Inside a fire nozzle, a baffle in the mouth spreads the water into a ring. This piece holds the baffle from behind, in the middle of the stream.

- It starts from the hub of the flow vanes: 20 mm across, with an M10 thread right through its 20 mm length. The hub's front face is the datum.
- The baffle's foot is 18 mm across and must sit 74.4 mm ahead of that face, because this distance sets the nozzle's gap. It has an M10 thread 21 mm deep.
- The passage around it is 64 to 74 mm across and carries 40 L/s; it should stay as open as possible.
- At 16 bar the water pulls the baffle forward with up to 5.1 kN (1.6 MPa over 64 mm).
- It is always wet, sometimes with dirty water, and must come apart for cleaning.
- One to a nozzle, 300 a year.

The gap depends on one length, so I make the stem a bar with a shoulder at each end, 74.4 mm apart. The hub and the baffle each screw up against a shoulder, and nothing has to be adjusted. Both threads are set with medium-strength threadlocker, fresh after each cleaning: without it the stream could shake them loose and shoot the baffle out, and a spanner still undoes them.

It is 14 mm hexagon bar in stainless 303, with an M10 stud turned on each end. The hexagon gives a spanner its grip without any milling. Its corners, 16.2 mm across, stay inside both the hub and the baffle's foot. It fills only 170 mm² of the 4,300 mm² passage at its widest.

Each stud is 18 mm long, so it neither sticks out behind the 20 mm hub nor bottoms in the baffle. A 3 mm undercut beside each shoulder lets the pieces seat fully. It is 7.8 mm across and the weakest place: 5,100 N / 47.8 mm² = 107 MPa, about half of what this steel yields at.

The model, in CadQuery:

```python
"""Baffle stem."""

import math

import cadquery as cq

GASKET_T = 3
GASKET_SQUEEZE = 0.4
ELBOW_END = 129
OUTLET_L = 24
VANES_L = 20
VANES_Z = ELBOW_END + OUTLET_L + GASKET_T - GASKET_SQUEEZE
BAFFLE_FOOT = 250
STEM_D = 14

STEM_L, STEM_STUD = BAFFLE_FOOT - VANES_Z - VANES_L, 18

stem = cq.Workplane("XY").polygon(6, STEM_D / math.cos(math.pi / 6)).extrude(STEM_L)
for end in (">Z", "<Z"):
    stem = (
        stem.faces(end).workplane().circle(7.8 / 2).extrude(3)
        .faces(end).workplane().circle(10 / 2).extrude(STEM_STUD - 3)
        .faces(end).edges().chamfer(1)
    )

result = stem
```
